Suction cups wear out and are changed by the user. A screwed fitting joins any of them to the gripper's port and passes the air.

- Port: G1/4 female. From the tool face, a smooth bore of 15.3 runs 3 deep, its mouth chamfered to 15.8; the thread follows down to 11.5.
- The joint is sealed in that smooth bore by an O-ring 11 x 2.5, and must hold 60 % vacuum.
- Cup necks: rubber bore 6.2 across and 3.5 deep, then a room 8.5 across down to 6.3.
- Load: up to 21 N pull from one cup, which is 0.7 kg at 5 m/s² with a safety factor of 2.
- Tightened with a common spanner; low mass, as it rides on a robot's wrist.
- Two per gripper, 3,000 a year.

A low mass and a clean thread point to aluminium. The piece is turned from 6061-T6 bar: first the thread end, then the stem in soft jaws, with the hexagon milled.

The thread end is 10 long and stays 1.5 short of the port's end. Behind the thread lies a relief 11.2 across and 3.3 long, which also seats the O-ring. Between 11.2 and the port's 15.3 there is 2.05 for a 2.5 cord, a squeeze of 18 %. The hexagon seats on the tool face, so tightening doesn't change that squeeze.

The hexagon is 17 across flats and 5 high. It takes a common spanner and still covers the bore's 15.8 mouth.

The stem's neck is 6.5 across and stretches the rubber slightly. A bead of 8.5 holds the cup against the pull, and its tapered end helps the cup on. A bore of 3.5 passes the air.

The part in CadQuery (millimetres):

```python
"""Nipple. G1/4 male (ISO 228); z = 0 is the hexagon's side toward the cup. The tool face lies at z = 5, and the thread points toward +z."""

import math

import cadquery as cq

G14_D = 13.16
HEX_AF, HEX_H, HEX_CORNER_D, HEX_CHAMFER = 17, 5, 19.2, 0.6
THREAD_L, THREAD_CHAMFER, NIPPLE_BORE, BORE_CHAMFER = 10, 1, 3.5, 0.7
RELIEF_D, RELIEF_L = 11.2, 3.3  # thread relief and seat of the sealing ring
STEM_NECK_D, STEM_NECK_L, BEAD_D, BEAD_LAND, STEM_L = 6.5, 3.5, 8.5, 0.8, 6

top, corner, flat, thread = HEX_H + THREAD_L, HEX_CORNER_D / 2, HEX_AF / 2, G14_D / 2
bore, neck, bead = NIPPLE_BORE / 2, STEM_NECK_D / 2, BEAD_D / 2

hex_radius = flat / math.cos(math.pi / 6)
hexagon = (
    cq.Workplane("XY", origin=(0, 0, -STEM_L))
    .polyline([(hex_radius * math.cos(k * math.pi / 3), hex_radius * math.sin(k * math.pi / 3)) for k in range(6)])
    .close()
    .extrude(top + STEM_L)
)

nipple = (
    cq.Workplane("XZ")
    .polyline([
        (bore, -STEM_L), (neck, -STEM_L), (bead, -STEM_NECK_L - BEAD_LAND), (bead, -STEM_NECK_L), (neck, -STEM_NECK_L), (neck, 0),
        (flat, 0), (corner, HEX_CHAMFER), (corner, HEX_H - HEX_CHAMFER), (flat, HEX_H),
        (RELIEF_D / 2, HEX_H), (RELIEF_D / 2, HEX_H + RELIEF_L), (thread, HEX_H + RELIEF_L), (thread, top - THREAD_CHAMFER),
        (thread - THREAD_CHAMFER, top), (bore + BORE_CHAMFER, top), (bore, top - BORE_CHAMFER),
    ])
    .close()
    .revolve(360, (0, 0, 0), (0, 1, 0))
    .intersect(hexagon)
)

result = nipple
```
